- The fixed jaw against which a clamp's finger presses a panel's flange from below.
- Datum: the clamp's shaft; heights count up from it, and depth counts from the back of the bracket.
- Bracket: an upright steel plate 10 thick. Two holes of 9, one above the other, at heights 0 and −24. Its flat reaches at least from −39 to 20 there. Screws enter the jaw by 13 to 15 mm.
- Finger: 20 wide, its middle 25 behind the bracket. It meets the jaw over some 30 mm along the bracket, centred within 5 mm of the holes.
- The jaw's face must be level, at −47.3.
- Load: 1.1 kN upward.
- For 20 grippers a year, 40 pieces.

A 40 × 40 bar covers the finger: it reaches 40 behind the bracket, while the finger ends at 35, and it is 40 long against 30 of contact. The jaw is 60 high. From its face at −47.3 it takes in both screws and goes on 12.7 above the upper one.

That height matters because the force acts 25 mm behind the bracket and tips the jaw about its top edge with 1,100 × 25 = 28 N m. The lower screw, 37 mm from that edge, then takes about 0.7 kN, little for an M8. Both threads are 25 deep.

The pressure on the face is only about 2 MPa, so aluminium 6061-T6 serves and keeps weight off the gripper. The bar is sawn. Its face is milled, as that sets the clamping gap, and the threads are tapped in a jig and masked for the black coat.

The part in CadQuery (millimetres):

```python
"""Middle jaw. z = 0 is its face."""

import math
import cadquery as cq

PITCH = {4: 0.7, 5: 0.8, 6: 1, 8: 1.25, 10: 1.5, 12: 1.75, 16: 2, 9.73: 0.907, 13.16: 1.337}
PANEL_T, SQUEEZE = 1, 0.5  # every clamp is shimmed to shut so much closer than the sheet is thick
END_TILT = 55
END_TOE = (32, -129)
JAW_AT = -112
MIDDLE_JAW = (40, 40, 60)
JAW_FACE = round(END_TOE[0] * math.sin(math.radians(END_TILT)) + END_TOE[1] * math.cos(math.radians(END_TILT)) + PANEL_T - SQUEEZE, 1)
MIDDLE_JAW_SCREWS = [(JAW_AT, -24), (JAW_AT, 0)]
Y = cq.Vector(0, 1, 0)


def drill(piece, d, depth, along, mouths, blind=False):
    """Holes in the piece; a blind one ends in the drill's point."""
    for mouth in mouths:
        start = cq.Vector(*mouth)
        piece = piece.cut(cq.Workplane(obj=cq.Solid.makeCylinder(d / 2, depth, start, along)))
        if blind:
            core = d - PITCH.get(d, 0)
            piece = piece.cut(cq.Workplane(obj=cq.Solid.makeCone(core / 2, 0, 0.3 * core, start + along * depth, along)))
    return piece


jaw = cq.Workplane("XY").box(*MIDDLE_JAW, centered=(True, True, False)).edges("|Z").fillet(2)
jaw = drill(jaw, 8, 25, Y, [(0, -MIDDLE_JAW[1] / 2, z - JAW_FACE) for _, z in MIDDLE_JAW_SCREWS], blind=True)

result = jaw
```
